At each far corner of a stainless battery box a swivel castor turns in an open corner, and this part closes the box off above and beside it. Measured from the inner faces of the box's end wall and far wall, the castor's axis is 53 mm in from both, the floor sheet is cut away for 108 mm both ways, and equipment begins at 115 mm. The box floor's top is 37 mm above the ground. The castor's plate bolts up at 85 mm with four M6 screws on a 48 mm square, put in from below where nobody can hold a nut, and its wheel sweeps a radius of 51 mm. Each castor carries about 110 N. The yearly number is 400, and wet floors are possible.

Three faces are needed: a roof at the castor's plate height and two walls down to the box floor. One laser-cut blank of 2 mm 304 sheet gives all three with two folds, and it welds to the box without a change of metal.

The piece is 110 mm square, so it reaches both outer walls and its own walls stand on the floor's cut edge. Their faces are 55 mm from the castor's axis, 4 mm clear of the wheel's sweep. A small notch at the foot of each wall's outer end makes room for the bend of the box's sheet. Only the notch at the far wall meets that bend, whose inner radius of 2 mm leaves most of the notch open; the other, at the flat end wall, leaves a hole 2 mm square. The weld must fill both.

The blank is alike about its diagonal, so the same piece turned by 90 degrees fits the other corner. Where the two folds would meet, the blank's corner is left open for 6 mm. The folded blank alone wouldn't close the box off: a slot nearly 6 mm wide would run from the floor up through the roof, and on a wet floor the wheel would throw water through it at equipment that begins 5 mm behind. A weld in 2 mm sheet can't bridge that, so a 6 mm square bar of 304, 50 mm long, fills the corner from the floor to the roof's top, welded tight along every joint. The roof has four 8.7 mm holes for M6 clinch nuts, so the castor can be changed from below.

The part in CadQuery (millimetres):

```python
"""Castor well. A roof and two walls, alike about the diagonal, so that one piece serves both corners

x and y run from the piece's inner corner toward the box's outer walls, whose inner faces are at 110; z is up from the ground.
"""

import cadquery as cq

BOX_Z = 35
BOX_T = 2
BOX_FLOOR = BOX_Z + BOX_T
WELL = 110
CASTOR_H = 85
CASTOR_HOLES = 48
CASTOR_AT = WELL / 2 + BOX_T
CLINCH_HOLE = {4: 5.4, 6: 8.7}

WELL_RELIEF = 3 * BOX_T


def folded(plane, offset):
    """Section of bent sheet, roof and wall; the inner radius of the bend is one thickness."""
    return (
        cq.Workplane(plane)
        .workplane(offset=offset)
        .moveTo(WELL, CASTOR_H)
        .lineTo(2 * BOX_T, CASTOR_H)
        .tangentArcPoint((BOX_T, CASTOR_H - BOX_T), relative=False)
        .lineTo(BOX_T, BOX_FLOOR)
        .lineTo(0, BOX_FLOOR)
        .lineTo(0, CASTOR_H - BOX_T)
        .tangentArcPoint((2 * BOX_T, CASTOR_H + BOX_T), relative=False)
        .lineTo(WELL, CASTOR_H + BOX_T)
        .close()
    )


part = folded("XZ", -WELL_RELIEF).extrude(-(WELL - WELL_RELIEF))
part = part.union(folded("YZ", WELL_RELIEF).extrude(WELL - WELL_RELIEF))

# square bar, welded into the open corner
part = part.union(
    cq.Workplane("XY", origin=(0, 0, BOX_FLOOR))
    .box(WELL_RELIEF, WELL_RELIEF, CASTOR_H + BOX_T - BOX_FLOOR, centered=False)
)

# room for the tray's bend
for x, y in ((0, WELL - BOX_T), (WELL - BOX_T, 0)):
    part = part.cut(
        cq.Workplane("XY", origin=(x, y, BOX_FLOOR)).box(BOX_T, BOX_T, BOX_T, centered=False)
    )

part = part.cut(
    cq.Workplane("XY", origin=(CASTOR_AT, CASTOR_AT, CASTOR_H))
    .rarray(CASTOR_HOLES, CASTOR_HOLES, 2, 2)
    .circle(CLINCH_HOLE[6] / 2)
    .extrude(BOX_T)
)

result = part
```
